Design the sliding piece that lets our robot's base axis turn a little over a full circle before it is stopped. It lies in a straight channel 56.4 wide, 38 deep and 392 long (mm). Take the channel's floor and middle as datum. A 15 thick keeper covers the channel, with a slot 29 wide and 320 long.

A 40 diameter peg on the turret swings past at 305 radius; the base axis is 298 from the channel's centre line. The peg ends 59 above the floor, and the turret's underside is at 83. The peg pushes the piece along until a rubber pad on its end, 44 wide, 30 high and 4 thick, meets a crush tube. The tubes' ends stand 101 either side of the middle.

The peg's axis must get at least 27 past the middle, from either side, before a pad touches. A tube folds at 100 kN. Expect dust and damp. We build 200 a year.

The peg pushes high and the tube resists low, so the piece is a stepped block. Its body, 56 x 70 and 37.7 high, slides with 0.2 mm a side and 0.3 under the keeper, which holds it down by a 14 mm ledge on each side. A rib 28 x 44 passes the slot and ends at 55, below the peg.

The head is 28 wide, only 24 along the channel, and 75 high. Half the body, the pad, half the head and the peg's radius leave the peg's axis 101 − 35 − 4 − 12 − 20 = 30 mm past the middle. A head as long as the rib would leave 20, which is too little. The head's flat sides stand square to the travel, so the peg pushes straight along the channel.

At the head's foot, 100 kN on a 12 mm lever gives 446 MPa. S355 would yield, so I mill it from quenched and tempered 42CrMo4. Against damp I blacken and oil it, as the black layer alone would soon let rust through. Oil spoils the pads' glue and swells their natural rubber, so they go on degreased ends and only the steel around them is oiled.

The model, in build123d:

```python
"""Stop dog."""

import math
from build123d import *

BOX_TOP = 225
DOG_TOP = 262
DOG_PLAY = 0.3
DOG_BODY = (56, 70)
DOG_RIB = (28, 44)
DOG_HEAD = (28, 24)
TRACK_DEPTH = 38
KEEPER_T = 15


def top(z, x=0, y=0):
    return Plane((x, y, z), (1, 0, 0), (0, 0, 1)).location


def oblong(w, h, r=0):
    with BuildSketch() as sketch:
        if 2 * r >= min(w, h):
            SlotOverall(max(w, h), min(w, h), rotation=90 * (h > w))
        else:
            RectangleRounded(w, h, r) if r else Rectangle(w, h)
    return sketch.face()


ADD = Mode.ADD


def pad(at, sketch, height, mode=ADD, taper=0):
    for place in at if isinstance(at, list) else [at]:
        way = Plane(place).z_dir * math.copysign(1, height)
        extrude(place * sketch, amount=abs(height), dir=way, taper=taper, mode=mode)


DOG_STEPS = [(oblong(*DOG_BODY, 4), TRACK_DEPTH - DOG_PLAY), (oblong(*DOG_RIB, 3), TRACK_DEPTH + KEEPER_T + 2), (oblong(*DOG_HEAD, 3), TRACK_DEPTH + DOG_TOP - BOX_TOP)]

with BuildPart() as dog:
    for plan, height in DOG_STEPS:
        pad(top(0), plan, height)

result = dog.part
```
